This is the rear half of a toy robot's head and neck: a helmet with round ear pods, looking straight ahead and not turning. Measure x across, y up from the ear axis and z forward from the seam with the front half.

The front half brings a screw boss at (0, 12), its end a 4.2 spigot 1 long; the screw is 2.3 × 8 with a 4.4 head and comes from behind. The neck drops into a hole split between the two torso shells, 14.3 wide and 10.2 deep, through a wall about 1.6 thick whose top is at y −20. The gearbox starts at y −24.15. A 5 mm LED with a 5.8 flange sits on the ear axis, flange at z −5, shining forward; its two leads go down the neck and out rearward. A child may pull the head up with 67 N for ten seconds.

A hollow ABS half shell, 1.6 mm thick, moulds with a straight opening because ears, neck and flange all lie across the seam.

The neck is a rectangular key 14 mm wide and 5 mm deep in this half, so the torso's hole stops it turning. Below the wall it spreads to a flange 21 mm wide, from y −22.3 to −24, which uses nearly all the height above the gearbox. The torso closes round it, so the head needs no fastener there. The front half has the same flange, so this one takes half of the 67 N, 16.8 N a side. Even at the flange's outer edge, 3.5 mm out, that is 59 N mm on a root 5 mm deep and, after draft, about 1.6 mm thick: 28 MPa, where ABS yields at about 40 MPa. I estimate that the two flanges together yield at about 95 N, above 67 N; the neck still has to be pull-tested.

A post carries the LED in a 5.95 mm socket, slotted for the leads, and a notch 5.2 mm wide at the foot of the neck lets them out to the rear. The screw's head sinks into a 4.8 mm well and bears on a floor 2.6 mm behind the seam; under that floor, a socket takes the front's spigot and lines up the halves.

CAD program (CadQuery, mm):

```python
"""Head back."""

import math
import cadquery as cq


def rect(x0, x1, y0, y1):
    return [(x0, y0), (x1, y0), (x1, y1), (x0, y1)]


def both(corners):
    """A symmetric outline from its +X half."""
    return [*corners, *((-c[0], *c[1:]) for c in corners[::-1] if c[0])]


WALL = 1.6
SKIN_DRAFT = 1.5
RIB_DRAFT = 0.6
SCREW_D = 2.3
SPIGOT_D, SPIGOT, WELL_D, WELL_WALL, SEAT_Z = 4.2, 1.0, 4.8, 1.1, 2.6
SLIP = 0.15
HEAD = ((-16, -14.2, 14.2, -14.4, 15.4, 2.2), (-12, -16.6, 16.6, -17, 17.4, 2.2), (-6.5, -18.8, 18.8, -19, 18.6, 2.2), (19.4, -19.6, 19.6, -20, 18.8, 2.1))
HEAD_DOME = 19
HELMET_RIM = -15
EAR = [(0, 14), (9.2, 14), (9.2, 18, 0.6), (7.2, 19.2), (6.9, 22.2, 3), (4.1, 24), (3.5, 26.6, 2.2), (0, 26.8)]
EAR_ROOM = [(0, 12), (5.7, 12), (5.3, 21.3, 1.5), (2.4, 22.7), (1.9, 24.9, 0.8), (0, 25.1)]
NECK = [(0, -20.15), (12.4, -19.7, 2.2), (13.3, -15), (13.3, -14.5), (0, -14.5)]
NECK_ROOM = [(0, -20.15 + WALL), (12.4 - WALL, -19.7 + WALL, 1.2), (12.9 - WALL, -14.6), (12.9 - WALL, -11), (0, -11)]
CROWN = both([(4, 13.4, 9), (10.4, 16, 4), (10.4, 26)])
CREST = both([(2, 19, 3), (4.2, 19.6, 2), (4.2, 26)])
TEMPLE, TEMPLE_Z = rect(12.6, 25, 3, 12.2), 5.6
NECK_KEY, NECK_FLANGE, NECK_END = (7, 5), (10.5, -22.3), -24  # half width and depth; half width and top; underside
HEAD_SCREW = (0, 12)
HEAD_LAMP_Z, LAMP_FLANGE = -5, 5.8  # 5 mm lamp


def section(y, x0, x1, high, n, base, slope):
    """Half an outline across Y, from z = base to high. n: 2 is an ellipse, 6 nearly square. It leans in by slope, the draft."""
    x, wide, rise = (x0 + x1) / 2, (x1 - x0) / 2, high - base
    lean = min(slope * abs(rise), 0.6 * wide)
    turns = [k * math.pi / 400 for k in range(401)]
    ups = [abs(math.sin(t)) ** (2 / n) if 0 < k < 400 else 0 for k, t in enumerate(turns)]
    fine = [
        cq.Vector(x + (wide - lean * u) * math.copysign(abs(math.cos(t)) ** (2 / n), math.cos(t)), y, base + rise * u)
        for t, u in zip(turns, ups)
    ]
    run = [0]
    for a, b in zip(fine, fine[1:]):
        run.append(run[-1] + (b - a).Length)
    points = [fine[0]]
    for k in range(1, 12):
        s = run[-1] * k / 12
        i = sum(r <= s for r in run) - 1
        points.append(fine[i] + (fine[i + 1] - fine[i]) * ((s - run[i]) / (run[i + 1] - run[i])))
    points.append(fine[-1])
    ways = [cq.Vector(-lean, 0, way * rise).normalized() * (run[-1] / 12) for way in (1, -1)]
    curve = cq.Edge.makeSpline(points, tangents=ways, parameters=list(range(13)), scale=False)
    return cq.Wire.assembleEdges([curve, cq.Edge.makeLine(fine[-1], fine[0])])


def rounded(row, depth):
    """Rows that close an end over depth with a dome."""
    y, x0, x1, z0, z1, n = row
    x, out = (x0 + x1) / 2, []
    for f in (0.12, 0.2, 0.3, 0.4, 0.5, 0.6, 0.7, 0.8, 0.87, 0.93, 0.97, 0.99, 1):
        out.append((y + depth * (1 - math.sqrt(1 - f * f)), x + (x0 - x) * f, x + (x1 - x) * f, z0 * f, z1 * f, n))
    return out


def even(rows):
    """Rows at even steps, on curves that pass through the given ones and never overshoot them."""
    steps = [math.hypot(b[0] - a[0], max(abs(v - u) for u, v in zip(a[1:5], b[1:5]))) for a, b in zip(rows, rows[1:])]
    rates = [[(v - u) / h for u, v in zip(a, b)] for a, b, h in zip(rows, rows[1:], steps)]
    slopes = [rates[0], *([2 * p * q / (p + q) if p * q > 0 else 0 for p, q in zip(a, b)] for a, b in zip(rates, rates[1:])), rates[-1]]
    out, count = [], min(max(round(sum(steps) / 4), 14), 28)
    for i in range(count):
        s, k = i * sum(steps) / (count - 1), 0
        while k < len(steps) - 1 and s > steps[k]:
            s, k = s - steps[k], k + 1
        t, h = s / steps[k], steps[k]
        out.append([(1 + 2 * t) * (1 - t) ** 2 * a + t * (1 - t) ** 2 * h * p + t * t * (3 - 2 * t) * b + t * t * (t - 1) * h * q
                    for a, b, p, q in zip(rows[k], rows[k + 1], slopes[k], slopes[k + 1])])
    return out


def half(proud=0.0):
    """The back half of the helmet, lofted along Y and running a little past its seam.
    proud moves the surface out, or in if negative."""
    near = lambda r, k: (r[max(k - 1, 0)], r[min(k + 1, len(r) - 1)])
    slope = lambda a, b, i: (b[i] - a[i]) / (b[0] - a[0])
    first, *middle, last = [
        (r[0], *(r[i] - proud * math.hypot(1, slope(*near(HEAD, k), i)) * (1 if i % 2 else -1) for i in range(1, 5)), r[5])
        for k, r in enumerate(HEAD)
    ]
    dome = rounded((last[0] + proud, *last[1:]), -(HEAD_DOME + proud))
    rows = even([(first[0] + proud, *first[1:]), *middle, *dome[::-1]])
    steep = [min(math.hypot(1, max(abs(slope(*near(rows, k), i)) for i in (1, 2))), 4) for k in range(len(rows))]
    base = 0.9 - 0.15 * proud
    draft = math.tan(math.radians(SKIN_DRAFT))
    sections = [section(*r[:3], r[3], r[5], base, draft * s) for r, s in zip(rows, steep)]
    return cq.Workplane(obj=cq.Solid.makeLoft(sections))


def outline(corners, grow=0.0, z=0.0):
    """A closed wire through corners, rounded where they have a radius, and moved out all round by grow."""
    if sum(a[0] * b[1] - b[0] * a[1] for a, b in zip(corners, [*corners[1:], corners[0]])) < 0:
        corners = corners[::-1]
    spots, bends = [cq.Vector(c[0], c[1], z) for c in corners], []
    for k, c in enumerate(corners):
        into, away = (spots[k] - spots[k - 1]).normalized(), (spots[(k + 1) % len(spots)] - spots[k]).normalized()
        turn = math.atan2(into.cross(away).z, into.dot(away))
        out = (into + away).normalized().cross(cq.Vector(0, 0, 1))
        tip, sense = spots[k] + out * (grow / math.cos(turn / 2)), math.copysign(1, turn)
        if len(c) > 2 and c[2]:
            room = 0.46 * min((spots[k] - spots[j % len(spots)]).Length for j in (k - 1, k + 1)) / abs(math.tan(turn / 2))
            r = max(min(c[2], room) + sense * grow, 0.15)
            leg = r * abs(math.tan(turn / 2))
            bends.append((tip - into * leg, tip - out * (sense * r * (1 / math.cos(turn / 2) - 1)), tip + away * leg))
        else:
            bends.append((tip,))
    edges = []
    for bend, following in zip(bends, [*bends[1:], bends[0]]):
        if len(bend) > 1:
            edges.append(cq.Edge.makeThreePointArc(*bend))
        edges.append(cq.Edge.makeLine(bend[-1], following[0]))
    return cq.Wire.assembleEdges(edges)


def slab(corners, z0, z1, draft=1.0):
    """An outline at z0, extruded to z1. It narrows on the way by draft, or widens if that is negative."""
    shrink = abs(z1 - z0) * math.tan(math.radians(draft))
    return cq.Workplane(obj=cq.Solid.makeLoft([outline(corners, 0, z0), outline(corners, -shrink, z1)], True))


def post(at, d, z0, z1, draft=RIB_DRAFT):
    """A round post or hole of diameter d at z0, which widens towards z1."""
    plane, high = cq.Plane((*at, z0), (0.6, 0.8, 0), (0, 0, z1 - z0)), abs(z1 - z0)
    if draft:
        solid = cq.Solid.makeCone(d / 2, d / 2 + high * math.tan(math.radians(draft)), high)
    else:
        solid = cq.Solid.makeCylinder(d / 2, high)
    return cq.Workplane(obj=solid.moved(cq.Location(plane)))


def turned(profile, turn=0):
    """A body of revolution; profile: corners (radius, height) about the Y axis, which is then turned about Z."""
    return (
        cq.Workplane("XY")
        .newObject([outline(profile)])
        .toPending()
        .revolve(360, (0, 0, 0), (0, 1, 0))
        .rotate((0, 0, 0), (0, 1, 0), -90)
        .rotate((0, 0, 0), (0, 0, 1), turn)
    )


def through(corners):
    """A cutter that trims a shell to an outline and leaves its edge with draft."""
    return slab(corners, 2, -45, -1)


def within(solid, corners, z0, z1, draft=1.0):
    """What of a solid lies inside a slab."""
    return solid.cut(cq.Workplane("XY").box(320, 320, 220).cut(slab(corners, z0, z1, draft)))


def panel(proud, corners, draft=2.0):
    """A raised plate that follows the skin."""
    return within(half(proud), corners, 2, -45, draft)


# The hollow of helmet, neck and ears
room = (
    half(-WALL)
    .cut(through(rect(-30, 30, -30, HELMET_RIM + WALL)))
    .union(turned(NECK_ROOM))
    .union(turned(EAR_ROOM, -90))
    .union(turned(EAR_ROOM, 90))
    .cut(post(HEAD_SCREW, WELL_D + 2 * WELL_WALL, 2, -40))
    .cut(post((0, 0), LAMP_FLANGE + 2.4, HEAD_LAMP_Z + 1, -25))
)
neck_passage = slab(rect(2.6 - NECK_KEY[0], NECK_KEY[0] - 2.6, NECK_END - 2, -17), 1, 1.5 - NECK_KEY[1], 2)

flange = both([(NECK_FLANGE[0], NECK_END), NECK_FLANGE, (NECK_KEY[0], NECK_FLANGE[1]), (NECK_KEY[0], -19)])
temple = within(half(0.9), TEMPLE, 2, -TEMPLE_Z, 3)

part = (
    half()
    .cut(through(rect(-30, 30, -30, HELMET_RIM)))
    .union(turned(NECK))
    .union(turned(EAR, -90))
    .union(turned(EAR, 90))
    .union(slab(flange, 0.5, -NECK_KEY[1]))
    .union(panel(0.5, CROWN))
    .union(panel(1.0, CREST))
    .union(temple)
    .union(temple.mirror("YZ"))
    .cut(room)
    .cut(neck_passage)
)

# All that lies beyond the seam
part = part.cut(cq.Workplane("XY").box(300, 300, 100, centered=(True, True, False)))

# The well for the screw's head, the hole in its floor and the socket for the boss's spigot
part = (
    part.cut(post(HEAD_SCREW, WELL_D, -SEAT_Z, -45))
    .cut(post(HEAD_SCREW, SCREW_D + 0.2, 1, -(SEAT_Z + 1), 0))
    .cut(post(HEAD_SCREW, SPIGOT_D + SLIP, -SPIGOT, 1, 3))
)

# The lamp's leads leave the neck rearward, over the gearbox.
lead_way = slab(rect(-2.6, 2.6, NECK_END - 1, NECK_END + 2.5), -7, 0, -1)

# the lamp's socket, slotted for its wires
result = (
    part.cut(post((0, 0), LAMP_FLANGE + SLIP, HEAD_LAMP_Z, 0, 0))
    .cut(post((0, 0), 4.4, -17, 0))
    .cut(slab(rect(-1.3, 1.3, -6, 0), -14, 0, -1))
    .cut(lead_way)
)
```
